Inside a dry hull of 202 mm bore, the control electronics of an underwater vehicle need a deck, with its upper face 30 mm below the hull's axis. It lies in a 242 mm space between two frames and rests on two rails, 8 mm wide and 60 mm to each side of the middle, with M3 threads 24, 84 and 144 mm from the aft frame. It carries boards of 80 x 56, 100 x 70 and 44 x 64 mm, a stack of 96 x 90 mm cards, a converter of 54 x 86 mm and a 40 mm fan that blows through the deck, about 1 kg in all. Cables must pass from one side to the other. Twelve are needed a year.

The units cover about 29,000 mm², so the deck must use nearly the full width of the bore. At 241 x 174 mm it has 42,000 mm², and its lower corners lie 93 mm from the axis, 8 mm inside the bore.

Supported by two rails, a flat 2 mm sheet is enough for 1 kg. It is 5052 aluminium, laser-cut with every hole and left unbent, and it spreads the converter's heat.

Boards and cards stand on sixteen clinched standoffs, so the six rail screws can lie beneath them. The 100 x 70 mm board lies 2.5 mm back from the sheet's forward edge, which puts its two forward standoffs 6.5 mm from that edge. With the board 2 mm further forward they would have 4.5 mm, 1.5 mm less than a clinched M3 standoff needs if the edge is not to bulge. The converter bolts flat to the sheet. The fan sits over one rail: its 36 mm opening is crossed by 8 mm of bar, about half of it under the fan's hub, and the rest costs some air. A slot of 48 x 20 mm near the middle takes the cables.

The model, in CadQuery:

```python
"""Control tray. x runs forward from the vehicle's tail end, and the aft frame's face is at x = 401; y runs to port, and z up from the hull's axis."""

import cadquery as cq

SEAMS = (380, 665)  # tail | control | energy
RIB_HALF = 15
SHEET = 2
DECK_Z, DECK_HALF = -30, 87
FRAME_T = 6
FRAME_GAP = 1
RAIL_Y = 60
DECK_SCREWS = (425, 485, 545)
NODE_SIZE, POWER_SIZE, FUSE_BOARD_SIZE, BOARD_MARGIN = (80, 56), (100, 70), (44, 64), 4
CARD_SIZE = (95.89, 90.17)
CARD_HOLES = ((5.08, 5.08), (5.08, 85.09), (90.81, 8.89), (90.81, 82.55))  # PC/104, from the card's corner
FAN_SIZE, FAN_HOLES = 40, 32
CLEARANCE = {3: 3.4, 4: 4.5, 5: 5.5, 6: 6.6}
STANDOFF_D = 4.2
SIDES = (-1, 1)


def corners(place, length, width, margin=0):
    x, y = place
    return [(x + i * (length / 2 - margin), y + j * (width / 2 - margin)) for i in SIDES for j in SIDES]


CONVERTER_PLACE, CONVERTER_SIZE, CONVERTER_MARGIN = (614, 34), (54, 86), 6
NODE_PLACE = (447, -56)
POWER_PLACE, STACK_PLACE, FAN_PLACE = (590, -48), (453, 36), (515, -60)
FUSE_BOARD_PLACE = (562, 50)

CARD_FEET = [(STACK_PLACE[0] + x - CARD_SIZE[0] / 2, STACK_PLACE[1] + y - CARD_SIZE[1] / 2) for x, y in CARD_HOLES]
STANDOFFS = [
    *corners(NODE_PLACE, *NODE_SIZE, BOARD_MARGIN),
    *corners(POWER_PLACE, *POWER_SIZE, BOARD_MARGIN),
    *corners(FUSE_BOARD_PLACE, *FUSE_BOARD_SIZE, BOARD_MARGIN),
    *CARD_FEET,
]
SCREWS = [
    *corners(CONVERTER_PLACE, *CONVERTER_SIZE, CONVERTER_MARGIN),
    *[(x, side * RAIL_Y) for x in DECK_SCREWS for side in SIDES],
    *corners(FAN_PLACE, FAN_HOLES, FAN_HOLES),
]

# A chassis is screwed to the ring aft of it, and its fore frame slides onto the dowels of the next. Deck and rails lie between the frames.
x0, x1 = SEAMS[0] + RIB_HALF + FRAME_T, SEAMS[1] - RIB_HALF - FRAME_GAP - FRAME_T

result = (
    cq.Workplane("XY", origin=(0, 0, DECK_Z))
    .pushPoints([((x0 + x1) / 2, 0)])
    .rect(x1 - x0 - 1, 2 * DECK_HALF)
    .extrude(-SHEET)
    .edges("|Z")
    .fillet(3)
    .pushPoints(SCREWS)
    .hole(CLEARANCE[3])
    .pushPoints(STANDOFFS)
    .hole(STANDOFF_D)
    .pushPoints([FAN_PLACE])
    .hole(FAN_SIZE - 4)
    .pushPoints([(558, 3)])
    .slot2D(48, 20)
    .cutBlind(-SHEET)
)
```
